In a machine that straightens puzzle cubes, this piece carries a pusher jaw above a deck from an air slide below it; 24 a year. From the jaw's flat underside, the top of the slide's 8 mm thick, 48 mm wide end plate is 33 mm down, and two M4 threads, 7 mm deep and 14 mm apart, enter the plate's cube-side face 48 mm down. The jaw is 8 mm thick and has two 4.5 mm holes, also 14 mm apart across the travel, centred 4 mm toward the cube from that face. The piece moves 40 mm in a deck slot 74 mm long and 30 mm wide. With the jaw closed, the cube's sloping face pushes it back with 25 N and up with 25 N, about 20 mm above its underside and 83 mm toward the cube from the end plate's face.

The post bears on the top corner of the end plate's cube-side face. The push acts 53 mm above that corner and 83 mm in front of it, so it tips the post with 25 x (53 + 83) = 3.4 N m. The screws, 15 mm below the corner, then pull with about 3,400 / 15 = 230 N between them; two M4 screws hold that easily. An 8 mm step, 33 mm below the top, sits on the plate's upper edge and sets the height.

The body is a 24 x 24 mm block of 6061, 54 mm long, milled and anodised. In the 30 mm slot that leaves 3 mm on each side. Below the step it is 16 mm thick. Counterbores 6 mm deep leave 10 mm under the heads, so M4 x 16 screws enter the plate by 6 of its 7 mm. Two M4 threads in the top, 10 mm deep, take the jaw's screws. Stress is only a few MPa; the screws and the step set the size.

The model, in CadQuery:

```python
"""Jaw post. The jaw lies on z = 0; the step below sits on the slide table's end plate."""

import cadquery as cq

DECK_Z = 800
DECK_T = 10
FRAME_Z1 = DECK_Z - DECK_T
CUBE_Z = 822
JAW_POST = (24, 24, 54)
JAW_POST_HOLES = (0, 14)
JAW_POST_SINK = 6
END_PLATE = 8
END_PLATE_DROP = 1
END_SCREW_DROP = 16
PITCH = {3: 0.5, 4: 0.7, 5: 0.8, 6: 1, 8: 1.25}
CLEAR = {3: 3.4, 4: 4.5, 5: 5.5, 6: 6.6, 8: 9}
CAP_HEAD = {3: 5.5, 4: 7, 5: 8.5, 6: 10, 8: 13}

length, wide, high = JAW_POST
step_high = FRAME_Z1 - END_PLATE_DROP - CUBE_Z + high
pitch = JAW_POST_HOLES[1]

step = (
    cq.Workplane("XY")
    .box(END_PLATE, wide, step_high, centered=(False, True, False))
    .translate((length / 2 - END_PLATE, 0, -high))
)
post = (
    cq.Workplane("XY")
    .box(length, wide, high, centered=(True, True, False))
    .translate((0, 0, -high))
    .cut(step)
)

# In the inner face of a jaw's post, level with the threads of the slide table's end plate.
post = (
    post.faces("<X")
    .workplane(origin=(0, 0, FRAME_Z1 - END_SCREW_DROP - CUBE_Z))
    .pushPoints([(-pitch / 2, 0), (pitch / 2, 0)])
    .cboreHole(CLEAR[4], CAP_HEAD[4] + 1, JAW_POST_SINK, length)
)

# A blind thread; its tapping drill goes three pitches deeper.
post = (
    post.faces(">Z")
    .workplane(origin=(0, 0, 0))
    .pushPoints([(0, -pitch / 2), (0, pitch / 2)])
    .cboreHole(4 - PITCH[4], 4, 10, 10 + 3 * PITCH[4])
)

result = post
```
